- The hollow base of a robot arm is open underneath. This part closes it, and lies between the base and the steel carriage that bears it.
- Datum: the arm's vertical axis, x forward.
- The base's foot is 224 mm square with 14 mm corners. Behind it a connector box, 146 wide, runs back to x = −190, with a 3 mm cover on its rear face.
- Four M8 bolts on a 196 mm square pass through into the carriage. Two 6 mm dowels pass at (78, 103) and (−78, −103).
- The base has M3 threads at (−186, ±40). A cable clip inside needs an M3 screw at (−62, 18).
- The carriage is flat and reaches to x = ±114.
- The arm's drives can overturn the base with 333 N·m.
- Dust and splashes. Two a year.

The plate sits in a bolted joint, so it must be flat, of even thickness and hard enough not to creep. That rules out plastic or a gasket. Sheet aluminium 6061, 3 mm thick, carries the clamping force in plain compression.

Bare metal faces don't keep splashes out. Before the base is set on the plate, its upper face therefore gets a thin film of anaerobic flange sealant wherever the base and its box will bear, and the clip's screw some under its head. The rest of the face stays clean, since this sealant doesn't set in air and would lie wet under the cables. The four bolts, and the two M3 screws that draw the tongue to the box, are tightened before it sets. The film then squeezes out until metal meets metal, so the joint stays hard.

The outline follows the foot, with a tongue 146 mm wide under the box. The tongue ends at x = −193, level with the box's rear cover.

The clip's screw lies over the carriage, so its head may not stand out. All three M3 holes are countersunk from below to 6.8 mm. That takes 1.7 mm of the thickness.

The bolts get 9 mm holes. The dowels get 6.4 mm, so they locate the base and not this plate. It is laser-cut, its edges are broken, and the countersinks follow in a jig.

The model, in CadQuery:

```python
"""Base plate."""

import cadquery as cq

SIDES = (1, -1)
CLEAR = {3: 3.4, 8: 9}  # clearance holes of metric screws
BASE_PLATE_T = 3
BASE_FOOT = 224
BASE_BOLTS = 196
BASE_DOWELS, BASE_PLATE_SCREWS = [(78 * s, 103 * s) for s in SIDES], [(-186, 40 * s) for s in SIDES]
BOX_X = -190
BOX_W = 146
LOOM_COUPLER_D = 22  # an in-line plug and socket: diameter
CLIP_T = 2
LOOM_CLIP = (-62, 0)


def clip_reach(d):
    """From a clipped plug's axis to the clip's screw."""
    return d / 2 + CLIP_T + 5


BASE_CLIP_SCREW = (LOOM_CLIP[0], LOOM_CLIP[1] + clip_reach(LOOM_COUPLER_D))


def base_plate_blank():
    tongue = (
        cq.Workplane("XY", origin=(BOX_X - 3, 0, 0))
        .box(3 - BOX_X, BOX_W, BASE_PLATE_T, centered=(False, True, False))
        .edges("|Z")
        .fillet(6)
    )
    return (
        cq.Workplane("XY")
        .box(BASE_FOOT, BASE_FOOT, BASE_PLATE_T, centered=(True, True, False))
        .edges("|Z")
        .fillet(14)
        .union(tongue)
        .faces(">Z")
        .workplane(origin=(0, 0, 0))
        .rarray(BASE_BOLTS, BASE_BOLTS, 2, 2)
        .hole(CLEAR[8])
        .pushPoints(BASE_DOWELS)
        .hole(6.4)
    )


def make_base_plate():
    """The base is bedded on it with a thin film of anaerobic flange sealant; the clip's screw gets some under its head."""
    underside = cq.Workplane(cq.Plane(origin=(0, 0, 0), xDir=(1, 0, 0), normal=(0, 0, -1)))
    return (
        base_plate_blank()
        .copyWorkplane(underside)
        .pushPoints([(x, -y) for x, y in [*BASE_PLATE_SCREWS, BASE_CLIP_SCREW]])  # y is reversed seen from below
        .cskHole(CLEAR[3], 6.8, 90)
    )


result = make_base_plate()
```
